A thin sheet wall divides a van's cargo space from the electronics in its nose. In a hard stop up to 1,000 kg of loose parcels may slide against it. Four posts stand on the wall's nose side and back it up.

Datum: the wall's front face, on top of the floor's cross bearer.

- Bearer: reaches 32 mm ahead of the datum.
- A cross rail's underside lies 540 mm above the bearer.
- The posts stand 130 and 545 mm either side of the van's middle.
- The load pushes with 4.9 kN, spread over the wall between bearer and rail. An inner post's share is 1.35 kN.

Two more of the same length, standing on a sill, back the front edges of the side linings, where the load is slight. Bearer, rail and sill are aluminium. That makes 6,000 a year.

Each post is a beam between bearer and rail with its load spread along it. Box section of 6063-T6 resists this well for its weight, and can be welded to the aluminium at both ends. It only has to be sawn to 540 mm.

The bearer leaves 32 mm ahead of the wall, so the post is 30 mm deep. I make it 30 mm wide too, which gives the wall a flat to be glued to.

With 2 mm walls an inner post sees 1,350 N x 540 mm / 8 = 91 N m, or 49 MPa. That peak is at mid-height, away from the ends, where welding softens the metal. The side linings need less, but the same post saves a second section and length.

The model, in build123d:

```python
"""Bulkhead post. The origin is the middle of its foot, on the bearer and 15 mm ahead of the wall's front face; z points up."""

from build123d import *

FRAME_TOP = 690
TUBE_WALL = 3
PROFILE = 40
DECK_Z = FRAME_TOP + 40
WALL_POST = 30
WALL_RAIL_Z = 1290
DOOR_WALL = 2
CUT = Mode.SUBTRACT


def tube(w, h, length, wall=TUBE_WALL):
    """Feature: a box section along z, w along x."""
    with BuildSketch() as section:
        RectangleRounded(w, h, wall + 1)
        RectangleRounded(w - 2 * wall, h - 2 * wall, 1, mode=CUT)
    extrude(section.sketch, length)


w = WALL_POST
h = WALL_POST
length = WALL_RAIL_Z - PROFILE / 2 - DECK_Z
wall = DOOR_WALL

with BuildPart() as part:
    tube(w, h, length, wall)

result = part.part
```
